A swing seat stands on four tube legs, on lawn or paving, and each needs a foot. That makes 80,000 a year.

The leg is a 40 × 1.5 mm steel tube, cut square, leaning 28 degrees from plumb. Its end stops 16 mm short of the ground, measured along its axis. One wall has a 6.6 mm hole, centred 18 mm from the end and facing square to the plane of the lean. Seen from outside the stand, in front of a front leg or behind a rear one, it is on the right.

The customer pushes the foot on by hand. It must sit flat on the ground, stay on when the swing is carried, and still come off on purpose. Water inside the leg has to get out. At the end of a hard swing one foot may carry 1,048 N.

Pushing on, staying on and coming off again suggest a moulded socket with a snap, so I use PP. The sole is cut at 28 degrees to the socket, on a flange 63 mm across that spreads the load on grass.

The socket is 44 mm tall with walls of 2 to 3 mm. It grips the tube only in a 3 mm band at the bottom, 0.09 mm tight; above that it opens with 0.6 degrees of draft. A barb reaches 0.7 mm into the leg's hole, and finds it only when the sole lies flat. Its underside is square and resists pulling, while its sides are ramps, so a twist frees it. A slot through the floor lets a blade of the mould shape that underside.

The tube rests on a 2 mm floor next to the wall: 1,048 / (π × 40 × 2) = 4.2 MPa of shear. A 6 mm hole in the floor drains the leg. The floor leans 28 degrees with the leg, so a hole in its middle would leave water on the low side, up to (18.5 − 3) × sin 28° = 7.3 mm deep against the steel. I therefore put the hole 15.5 mm off the middle, on the low side (+y in the program), where its edge meets the inside of the tube. There it still keeps clear of the ring that the tube stands on.

The part in CadQuery (millimetres):

```python
"""Foot. A socket along z on a slanted flange, whose floor carries the leg and has a drain hole on its low side. The barb's sides are ramps, so the foot twists off.

z = 0 is where the leg's axis meets the ground, so the leg ends at z = 16 and its hole is at z = 34.
"""

from math import cos, radians, sin, tan
import cadquery as cq

M6_HOLE = 6.6
GRIP, DRAFT = 0.09, 0.6  # interference and draft of the mouldings
LEG_TUBE = (40, 1.5)
LEG_R = LEG_TUBE[0] / 2
SPLAY = radians(28)
FOOT_D, FOOT_RIM, FOOT_HIGH = 63, 3.5, 44
SOLE = cq.Plane(origin=(0, 0, 0), xDir=(1, 0, 0), normal=(0, -sin(SPLAY), cos(SPLAY)))
FOOT_WALL, FOOT_FLOOR, FOOT_SEAT, FOOT_BAND, VENT = 2.5, 2, 16, 3, 6
VENT_Y = LEG_R - LEG_TUBE[1] - VENT / 2  # on the floor's low side, the drain hole's edge meets the inside of the tube
BARB, BARB_W, BARB_HOLE = 0.7, 4.4, 34  # a foot's barb finds the hole in one wall of its leg only when the sole lies flat
BARB_Z = BARB_HOLE - M6_HOLE / 2 + 0.8


def opening(depth):
    """How far a drafted wall leans over that depth."""
    return depth * tan(radians(DRAFT))


def barb_window():
    """Room for the mould's blade that reaches through a foot's floor to the underside of its barb."""
    return (
        cq.Workplane("XZ")
        .polyline([(LEG_R - 4.5, -FOOT_SEAT), (LEG_R + 0.7, -FOOT_SEAT), (LEG_R + 0.2, BARB_Z), (LEG_R - 4, BARB_Z)])
        .close()
        .extrude(BARB_W / 2, both=True)
    )


bore, outside, below, under = LEG_R - GRIP / 2, LEG_R + FOOT_WALL, -FOOT_SEAT, FOOT_SEAT - FOOT_FLOOR

# the flange rises along z, though its faces are parallel to the sole
flange = (
    cq.Workplane(SOLE)
    .circle(FOOT_D / 2)
    .transformed(offset=(0, FOOT_RIM * sin(SPLAY), FOOT_RIM * cos(SPLAY)))
    .circle((FOOT_D - 0.2) / 2)
    .loft()
    .edges(">Z")
    .fillet(1.2)
)
socket = cq.Solid.makeCone(outside + 0.9, outside - 0.2, FOOT_HIGH - below, cq.Vector(0, 0, below))
ground = cq.Workplane(SOLE).rect(2 * FOOT_D, 2 * FOOT_D).extrude(-FOOT_D)

# the floor is what stays between these two
under_floor = [(0, below), (LEG_R + 0.6, below), (LEG_R, under), (0, under), (0, below)]
over_floor = [
    (0, FOOT_SEAT), (bore, FOOT_SEAT), (bore, FOOT_SEAT + FOOT_BAND),
    (bore + opening(FOOT_HIGH - FOOT_SEAT - FOOT_BAND), FOOT_HIGH), (0, FOOT_HIGH),
]
room = (
    cq.Sketch()
    .polygon(under_floor)
    .vertices(cq.selectors.NearestToPointSelector((LEG_R, under, 0)))
    .fillet(1)
)
hollow = cq.Workplane("XZ").placeSketch(room).revolve(360, (0, 0, 0), (0, 1, 0))
leg_room = cq.Workplane("XZ").polyline(over_floor).close().revolve(360, (0, 0, 0), (0, 1, 0))
drain = cq.Workplane("XY", origin=(0, VENT_Y, under - 1)).circle(VENT / 2).extrude(FOOT_FLOOR + 2)

barb = (
    cq.Workplane("YZ", origin=(LEG_R + 0.4, 0, BARB_Z))
    .rect(BARB_W, 5, centered=(True, False))
    .workplane(offset=-BARB - 0.4)
    .rect(BARB_W / 2, 1, centered=(True, False))
    .loft()
)

result = flange.union(socket).cut(ground).cut(hollow).cut(leg_room).cut(drain).union(barb).cut(barb_window())
```
